The cutting deck of a tracked mower hangs on cranks that swing through 48°. Each crank turns with a bronze sleeve, 15.9 mm in outside diameter, and this part is the fixed bearing round that sleeve.

- It sits in a chassis tube 22.2 mm wide and 44.5 mm high, behind the side plate. The tube may be drilled to suit.
- Datum: the side plate's inner face, where the part starts. The sleeve reaches 38.9 mm inward from there.
- Leave 2.4 mm of the sleeve free at the inner end for shims of 16 × 22 mm, which bear on the part.
- Opposite bearings must be in line across the chassis once it is welded.
- Radial load up to 1,500 N, slow movement, wet grass and salt.
- 2,000 a year.

Two tube walls alone would be a poor bearing, so a turned boss passes through both and is welded in. S235 bright bar of 22.225 mm is used at its stock diameter. It drops into a 22.5 mm hole, and its end face supports nearly the whole 22 mm shim.

The length is 38.9 - 2.4 = 36.5 mm, so the boss stands 14 mm out of the tube. The load spreads over 15.9 × 36.5 = 580 mm²: 1,500/580 = 2.6 MPa, which is low for bronze on steel in dirt.

Welding pulls the bore out of round and out of line. The boss is therefore drilled under size on the lathe and reamed to 16 mm together with the one opposite, after the chassis is welded. That leaves 0.1 mm for the sleeve. The 3.1 mm wall gives the reamer a stiff seat. Edges have 0.3 mm chamfers.

The model, in build123d:

```python
"""Crank boss."""

from build123d import *

PLATE_T = 3.42
EDGE = 0.3
BOSS_D = 22.225
BOSS_BORE = 16
LIFT_PLAY = 2.4
SLEEVE_L = 44.7
BOSS_L = SLEEVE_L - PLATE_T - 2 * LIFT_PLAY
UP = (Align.CENTER, Align.CENTER, Align.MIN)
bore = BOSS_BORE
d = BOSS_D
length = BOSS_L
edge = EDGE

with BuildPart() as tube:
    Cylinder(d / 2, length, align=UP)
    Cylinder(bore / 2, length, align=UP, mode=Mode.SUBTRACT)
    chamfer(tube.edges().filter_by(GeomType.CIRCLE), edge)

result = tube.part
```
